- Holds a laser scanner, tilted, under the bottom plate of a climbing robot.
- Datum: the plate's underside is z = 0 with z up; x from the plate's middle; y from the robot's back toward the wall.
- Scanner: base 50 x 50 mm, four M3 threads on 40 x 40 mm, 160 g. The middle of its base sits at y = 74, z = −5. Its axis points down, tilted 50° toward the back.
- Plate: 5 mm holes at x = ±38, y = 72 and 96. Its window, 60 mm wide from y = 36 to 80, gives room above the scanner's base.
- Load: 8 N, the scanner's weight in a 5 g knock.
- Damp air and dust; nothing hot.
- Ten are needed each year.

A pad at 50° with feet level to the plate would take several bends or set-ups in metal. Printed in PA12 it is one piece, with no tool to pay for at ten a year, and 8 N asks little of the plastic.

The pad is 57 x 50 mm and 4 mm thick, with four 3.4 mm holes for screws from behind. Its upper part rises through the plate's window with 1.5 mm to spare on each side, which lets the scanner sit close under the plate.

Two 3 mm side webs tie the pad to the plate's underside and stop it nodding. Outside them lie two feet, 18 x 36 x 4 mm, each with two 4.5 mm holes for M4 screws. The feet are spread wider than the pad, so those screws stay in reach from below with the scanner fitted.

The model, in build123d:

```python
"""Scanner mount."""

import math
from build123d import *

CLEAR = {2.5: 2.9, 3: 3.4, 4: 4.5, 5: 5.5, 8: 9}
SCANNER_AT, SCANNER_TILT, SCANNER_HOLES, SCANNER_EARS = (74, -5), 50, 40, [(x, y) for x in (-38, 38) for y in (72, 96)]
PX = (1, 0, 0)
PZ = (0, 0, 1)
BASE, TOP = (Align.CENTER, Align.CENTER, Align.MIN), (Align.CENTER, Align.CENTER, Align.MAX)


def sin(degrees):
    return math.sin(math.radians(degrees))


def cos(degrees):
    return math.cos(math.radians(degrees))


def plane(origin, z=PZ, x=None):
    return Plane(origin, x_dir=x, z_dir=z)


def square(x, y):
    return [(i * x, j * y) for i in (-1, 1) for j in (-1, 1)]


def holes(face, points, d, depth):
    """Holes sunk into a face."""
    with Locations(face), Locations(*points):
        Cylinder(d / 2, depth, align=TOP, mode=Mode.SUBTRACT)


def blocks(points, x, y, z, mode=Mode.ADD):
    with Locations(*points):
        Box(x, y, z, align=BASE, mode=mode)


def outline(points, radius=0, on=Plane.XY):
    with BuildSketch(on) as s:
        Polygon(*points, align=None)
        if radius:
            fillet(s.vertices(), radius)
    return s.sketch


def rounded(x, y, r, on=Plane.XY):
    with BuildSketch(on) as s:
        RectangleRounded(x, y, r)
    return s.sketch


SCANNER_BASE = plane((0, *SCANNER_AT), (0, -sin(SCANNER_TILT), -cos(SCANNER_TILT)), PX)
SCANNER_SCREWS, SCANNER_PAD = square(SCANNER_HOLES / 2, SCANNER_HOLES / 2), 4

y, z = SCANNER_AT
low = (y + 25 * cos(SCANNER_TILT), z - 25 * sin(SCANNER_TILT))
with BuildPart() as p:
    extrude(rounded(57, 50, 2, SCANNER_BASE), -SCANNER_PAD)
    for s in (-1, 1):
        extrude(outline([(y - 3, 0), low, (low[0] + 12, low[1] + 10), (low[0] + 12, 0)], on=Plane.YZ.offset(s * 27)), 1.5, both=True)
        blocks([(s * 35, 84, -4)], 18, 36, 4)
    holes(SCANNER_BASE, SCANNER_SCREWS, CLEAR[3], SCANNER_PAD)
    holes(Plane.XY, SCANNER_EARS, CLEAR[4], 4)

result = p.part
```
